Under a chilled-water coil in a cabinet door we need a tray that catches drips and supports the coil. Measure x from the door's centre, y forward from the rack's face, z up from the door's floor.

- Wet parts above: x -326 to 304.4, y 103 to 181; also a drain valve at x -307, z 83.5, 24 long, which reaches back to y 80.5.
- Coil's underside: z 62.5. Its end plates, at x -243 and 273, bring down 600 N in all.
- Coil's feet: M6 screws from the rack side, on a face at y 92, at x -261.4 and 291.4, z 46.5.
- Obstacles below: the door's flange, y 143.5 to 145, up to z 26.5; the frame's rim, from the rack out to y 138, up to z 16.5.
- Room: x ±335 as far as y 189, then narrowing evenly to ±329.8 at y 194, the limit.
- Drain pipe: 12 outside diameter, at x -280, y 169.

Separate end plates are welded on. Always damp; hands reach in. 600 a year.

The flange and the rim leave the door's floor free only in front of y 145, yet drips fall as far back as y 103, and from a bare drain valve further still. So the section is stepped: a sump on the floor in front, and behind it an apron that passes 3 above the flange and falls 3 over 53 toward the sump.

It is one sheet of 2 mm 304, laser-cut and folded four times, left bare because it stays wet. At 656 long and y 92 to 193 it lies under all the wet parts listed but the drain valve, whose end overhangs the rear wall by 11.5 and would drip onto the frame. The rear wall must stay at y 92 for the coil's feet, so the coil's designer is asked for a closed foam cap, 5 thick, over the valve's whole 24 length, to keep it from sweating. The cap reaches back to y 75.5, just clear of the return hose at y 72, and must go back on each time the coil has been drained. Front and rear walls rise to z 62.5, where the coil stands on them. The rear wall has two 8.7 holes for M6 clinch nuts, well above the apron.

The sump holds about 656 × 44 × 29 mm³, or 0.8 l, before water reaches the apron. The drain hole is 12.2 for a welded pipe. The floor is level, so a film of water stays behind; sloping it would have cost height or another fold. Cut edges are brushed.

The model, in CadQuery:

```python
"""Condensate tray. The rack's face is y = 0, and forward is -y; the door's floor is z = 101.5."""

import math

import cadquery as cq

SILL = 100
T = 1.5
FACE_Y = -145
COIL_X = 15
COIL_Z = 164
FIN_T, FIN_PITCH, FIN_WALLS = 0.2, 1.5, 344
FIN_SPAN = (FIN_WALLS - 1) * FIN_PITCH + FIN_T
MOUNT_Y = -92
MOUNT_IN = 19
MOUNT_OUT = 16
MOUNT_X, MOUNT_Z = [COIL_X + side * (FIN_SPAN / 2 + MOUNT_IN) for side in (-1, 1)], COIL_Z - MOUNT_OUT
TRAY_W, TRAY_T, TRAY_FRONT, APRON_Z, APRON_FALL = 656, 2, -192, 132, 3
TRAY_FLOOR, TRAY_STEP, TRAY_REAR = SILL + T + TRAY_T / 2, FACE_Y - TRAY_T / 2, MOUNT_Y - TRAY_T / 2
SUMP_Y = (TRAY_FRONT + TRAY_STEP) / 2
STUB_AT = (-280, SUMP_Y)
STUB_D = 12
EDGE_BREAK = 0.25  # brushed onto the sheet's cut edges
CLINCH = {3: (4.2, 6.3, 1.5), 5: (6.4, 8.7, 2), 6: (8.7, 11, 4)}  # shank, body, height


def tray_side(h):
    """One side of the sheet in (y, z), a distance h below its middle line, with sharp corners."""
    slope = APRON_FALL / (TRAY_REAR - TRAY_STEP)
    drop = h * math.hypot(1, slope)
    return [
        (TRAY_FRONT - h, COIL_Z),
        (TRAY_FRONT - h, TRAY_FLOOR - h),
        (TRAY_STEP + h, TRAY_FLOOR - h),
        (TRAY_STEP + h, APRON_Z + slope * h - drop),
        (TRAY_REAR + h, APRON_Z + APRON_FALL + slope * h - drop),
        (TRAY_REAR + h, COIL_Z),
    ]


def round_bends(sheet, corners, radius):
    """Rounds the lengthwise edges that pass through these (y, z) corners."""
    def at_corner(line):
        c = line.Center()
        return any(math.hypot(c.y - y, c.z - z) < 0.01 for y, z in corners)
    return sheet.edges("|X").filter(at_corner).fillet(radius)


under, over = tray_side(TRAY_T / 2), tray_side(-TRAY_T / 2)

# folded sheet; the inside radii are one thickness
tray = cq.Workplane("YZ").polyline(under + over[::-1]).close().extrude(TRAY_W / 2, both=True)
tray = round_bends(tray, [over[1], over[2], under[3], over[4]], TRAY_T)
tray = round_bends(tray, [under[1], under[2], over[3], under[4]], 2 * TRAY_T)

# drain stub hole in the floor
tray = tray.cut(
    cq.Workplane("XY", origin=(0, 0, TRAY_FLOOR))
    .pushPoints([STUB_AT])
    .circle((STUB_D + 0.2) / 2)
    .extrude(8, both=True)
)

# mounting holes in the rear wall
tray = tray.cut(
    cq.Workplane("XZ", origin=(0, MOUNT_Y, 0))
    .pushPoints([(x, MOUNT_Z) for x in MOUNT_X])
    .circle(CLINCH[6][0] / 2)
    .extrude(8, both=True)
)

# both sides of the cut edges, but not the short edges across the sheet
result = (
    tray.faces("|X or >Z")
    .edges()
    .filter(lambda line: abs(line.Length() - TRAY_T) > 0.001)
    .chamfer(EDGE_BREAK)
)
```
